- Closes the back of a camera pod and carries two teaching buttons, one for each side of the hand.
- Datum: seam with the front cover at z = 0, back toward −z, on the camera axis. Outlines are superellipses of exponent 2.7.
- Front cover: 46 × 52 mm outside. Its rebate is 43.8 × 49.8 mm at the seam, narrowing to 43.5 × 49.5 mm at z = 4.76.
- Inside the seam stands a frame, 40.6 × 46.6 mm.
- A bracket enters from the −x side: 26 mm wide in y, from z = 0 to −23, with 10 mm corners at the back.
- A central post ends at z = −24 with an M2.5 thread.
- Buttons: 8 mm bodies, 8 mm long, at y = ±26, x = 3, z = −10, pressed with 20 N.
- IP54, indoors. Quantity: 1,000 a year.

The back must go on after the bracket and camera are wired, so it slides on from behind, and one screw into the central post holds it. A notch open toward the seam lets it pass the bracket. The notch's sides lean 3°, so the two mould halves can shut on each other there and the notch needs no slide.

I mould it in PC-ABS with a 2.4 mm wall. The dome is 30.5 mm deep and draws in by 14 mm a side, so it releases easily. A lip about 1.1 mm thick rises 4 mm into the front cover's rebate and passes outside the frame with 0.3 mm to spare. The notch stands off the bracket by 0.2 mm at the back and about 1 mm near the seam, so for IP54 the notch and the lip are closed on a bead of sealant that stays soft.

The screw sits in a sunk tube with a 2 mm floor on the post, so its head does not stand out. The button holes lie across the draw and need side cores or drilling. They have no shoulder, so the buttons are glued in: the wall there is 1.9 mm, and 20 N on π × 8 × 1.9 = 48 mm² of bond is 0.4 MPa, which an epoxy carries easily. The sunk panels round them are 0.5 mm deep and run out at the tail, so they draw with the dome.

CAD program (FreeCAD, mm):

```python
"""Camera rear shell."""

import FreeCAD as App
import Part
from FreeCAD import Vector
from math import copysign, cos, radians, sin, tan

CLEARANCE = {2: 2.4, 2.5: 2.9, 3: 3.4, 4: 4.5, 5: 5.5, 6: 6.6, 8: 9, 10: 11}
CAP_FLOOR = 2
POD_OFFSET = 61
POD_HALF_HEIGHT, POD_HALF_WIDTH, POD_FULLNESS, POD_WALL = 23, 26, 2.7, 2.4
POD_FRONT = 64
POD_DOME = ((0, 0), (-8, 0.4), (-16, 1.6), (-23, 4.2), (-28, 8.5), (-30.5, 14))  # z, and how far the outline is drawn in
POD_BUTTON_D, POD_BUTTON_X, POD_BUTTON_Z = 8, 3, -10
PANEL_WIDTH = 20
PANEL_DEPTH = 0.5
PANEL_Z = -1.5
NECK_WIDTH = 26
NECK_LENGTH = 23
NECK_FLOOR = 32
NECK_TOP = 47
NECK_TAIL_R = 10
NOTCH_MOUTH, NOTCH_DRAFT = NECK_WIDTH + 2.4, 3  # the mould's halves shut on each other along the notch's sides
BULKHEAD_THICK = 4
TAIL_POST = 20
POD_LIP = 4


def pod_point(angle, inset):
    x, y = (copysign(abs(v) ** (2 / POD_FULLNESS), v) for v in (cos(radians(angle)), sin(radians(angle))))
    return (POD_HALF_HEIGHT - inset) * x, (POD_HALF_WIDTH - inset) * y


def pod_outline(z, inset, seam_knot=1):
    curve = Part.BSplineCurve()
    curve.interpolate(Points=[Vector(*pod_point(angle, inset), z) for angle in range(0, 360, 30)], PeriodicFlag=True)
    if seam_knot > 1:
        curve.setOrigin(seam_knot)
    return Part.Wire([curve.toShape()])


def loft(outlines):
    return Part.makeLoft(outlines, True, False, False, 8)


def pod_lip(inset, end_inset):
    """The lip's seam lies at 180 degrees, where the notch takes it away."""
    return loft([pod_outline(0, inset, 7), pod_outline(POD_LIP, end_inset, 7)])


TAIL_SEAT = -BULKHEAD_THICK - TAIL_POST


def side_panels():
    """A sunk panel on each side, open toward the tail."""
    r = PANEL_WIDTH / 2
    y, z0, z1 = -POD_FRONT, PANEL_Z - POD_FRONT, PANEL_Z - r
    sides = Part.makePolygon([Vector(-r, y, z1), Vector(-r, y, z0), Vector(r, y, z0), Vector(r, y, z1)])
    top = Part.Arc(Vector(r, y, z1), Vector(0, y, PANEL_Z), Vector(-r, y, z1)).toShape()
    slot = Part.Face(Part.Wire(sides.Edges + [top])).extrude(Vector(0, 2 * POD_FRONT, 0))
    return slot.cut(loft([pod_outline(z, inset + PANEL_DEPTH) for z, inset in POD_DOME]))


def camera_rear_skin():
    skin = loft([pod_outline(z, inset) for z, inset in POD_DOME])
    skin = skin.cut(side_panels())
    skin = skin.fuse(pod_lip(POD_WALL / 2 + 0.05, POD_WALL / 2 + 0.15))
    hole_r, floor, end = CLEARANCE[2.5] / 2, TAIL_SEAT - CAP_FLOOR, POD_DOME[-1][0]
    skin = skin.cut(Part.makeCone(3, 2.8, floor - end, Vector(0, 0, end)))
    return skin.cut(Part.makeCylinder(hole_r, TAIL_SEAT - floor, Vector(0, 0, floor)))


def neck_notch():
    """The notch round the bracket, open toward the seam."""
    x = NECK_FLOOR - POD_OFFSET
    top, bottom = POD_LIP + 0.2, -NECK_LENGTH - 0.2
    mouth = NOTCH_MOUTH / 2
    tail = mouth - (top - bottom) * tan(radians(NOTCH_DRAFT))
    profile = Part.makePolygon([
        Vector(x, -mouth, top),
        Vector(x, -tail, bottom),
        Vector(x, tail, bottom),
        Vector(x, mouth, top),
        Vector(x, -mouth, top),
    ])
    notch = Part.Face(profile).extrude(Vector(NECK_TOP - NECK_FLOOR + 0.3, 0, 0))
    corners = [e for e in notch.Edges if abs(e.CenterOfMass.z - bottom) < 0.01 and e.BoundBox.YLength < 0.01]
    return notch.makeFillet(NECK_TAIL_R, corners)


def camera_rear_room():
    end = POD_DOME[-1][0]
    room = loft([pod_outline(z * (1 + POD_WALL / end), inset + POD_WALL * (1 - 0.6 * (z / end) ** 4)) for z, inset in POD_DOME])
    room = room.cut(Part.makeCone(4.6, 4.3, TAIL_SEAT - end, Vector(0, 0, end)))
    room = room.fuse(pod_lip(POD_WALL, POD_WALL - 0.08))
    return room.fuse(neck_notch())


shell = camera_rear_skin().cut(camera_rear_room())
for side in (1, -1):
    place = Vector(POD_BUTTON_X, side * POD_HALF_WIDTH, POD_BUTTON_Z)
    shell = shell.cut(Part.makeCylinder(POD_BUTTON_D / 2, 6, place, Vector(0, -side, 0)))

result = shell
Part.show(result)
```
